Four supports hold up the light plastic shell of a floor vehicle, and each also anchors one screw of an end cover. Take the support's axis at its foot as datum. It stands on a 6 mm steel plate with a 5.5 mm hole on the axis. The underside of the 4 mm shell crosses the axis 233 mm up, falls outward at 17.5 degrees, and has a 5.5 mm hole square to that slope. The cover's M5 screw comes from outside, crosses the axis 79 mm up and slopes down inward by 3.3 degrees. It draws a 15 mm wide block against the support's outer side, 10 mm from the axis. The load is a quarter of the shell plus handling knocks. With 300 vehicles a year, 1,200 are needed.

The cover's block needs a flat face to pull against, so the post is square bar and not round: 20 mm, which puts its face at the required 10 mm and is wider than the 15 mm block. Aluminium 6061-T6 takes threads directly, so no inserts are needed.

The bar is sawn, with the upper end mitred at 17.5 degrees. The shell then seats squarely on it, and its screw pulls square to the slope.

Both ends have an M5 thread with 14 mm of full depth. A 16 mm screw engages 10 mm at the foot, through the steel plate, and 12 mm at the top, through the shell. The cover's thread goes right through the bar at the 3.3 degree slope, so its depth needs no control and a long screw can't bottom. All three threads are made in one drilling jig, which also fixes their angles to the mitre.

CAD program (FreeCAD, mm):

```python
"""Shell post."""

import math
import FreeCAD as App
import Part
from FreeCAD import Vector

PITCH = {3: 0.5, 4: 0.7, 5: 0.8, 6: 1.0, 8: 1.25, 12: 1.75}  # ISO metric coarse threads
BODY_L, BODY_W, BODY_R = 856, 680, 235
SKIRT_Z = 25
ROOF_Z = 292
END_LEAN, SIDE_LEAN = 15, 5  # from skirt to roof
POST_AT = 395
POST_ANGLE = 19.5
POST_L = 233
POST_TILT = 17.5
POST_D = 20
COVER_SCREW_Z = 120
CORNER_X, CORNER_Y = BODY_L / 2 - BODY_R, BODY_W / 2 - BODY_R
POST_OFF = App.Rotation(Vector(0, 0, 1), POST_ANGLE).multVec(Vector(POST_AT, 0, 0)) - Vector(CORNER_X, CORNER_Y, 0)  # from the middle of a corner
NOSE_ANGLE, NOSE_DEPTH = math.degrees(math.atan2(POST_OFF.y, POST_OFF.x)), BODY_R - POST_OFF.Length - POST_D / 2
BASE_Z = 38
UP = Vector(0, 0, 1)
DOWN = Vector(0, 0, -1)


def at(x, y, z, way=UP):
    """A place whose z points the given way: out of a hole, toward a screw's head."""
    return App.Placement(Vector(x, y, z), App.Rotation(UP, way))


def holes(shape, places, d, depth):
    for place in places:
        hole = Part.makeCylinder(d / 2, depth, Vector(0, 0, -depth))
        shape = shape.cut(hole.transformed(place.toMatrix()))
    return shape


def blind_threads(shape, places, d, depth):
    """Tapped to depth; the core is drilled three pitches deeper."""
    shape = holes(shape, places, d, depth)
    return holes(shape, places, d - PITCH[d], depth + 3 * PITCH[d])


def rise(z):
    return (z - SKIRT_Z) / (ROOF_Z - SKIRT_Z)


POST_TOP = App.Placement(Vector(0, 0, POST_L), App.Rotation(Vector(0, 1, 0), POST_TILT))
NOSE_LEAN = END_LEAN * math.cos(math.radians(NOSE_ANGLE)) + SIDE_LEAN * math.sin(math.radians(NOSE_ANGLE))
COVER_SCREW = App.Placement(
    Vector(-NOSE_LEAN * rise(COVER_SCREW_Z), 0, COVER_SCREW_Z),
    App.Rotation(Vector(0, 1, 0), 90 - math.degrees(math.atan2(NOSE_LEAN, ROOF_Z - SKIRT_Z))),
)
POST_THREAD = App.Placement(Vector(NOSE_DEPTH + POST_D / 2, 0, -BASE_Z), App.Rotation()) * COVER_SCREW

half = POST_D / 2
drop = half * math.tan(math.radians(POST_TILT))
profile = Part.makePolygon([
    Vector(-half, -half, 0),
    Vector(half, -half, 0),
    Vector(half, -half, POST_L - drop),
    Vector(-half, -half, POST_L + drop),
    Vector(-half, -half, 0),
])
part = Part.Face(profile).extrude(Vector(0, POST_D, 0))
part = blind_threads(part, [at(0, 0, 0, DOWN), POST_TOP], 5, 14)
part = holes(part, [POST_THREAD], 5, NOSE_DEPTH + POST_D)

result = part
Part.show(result)
```
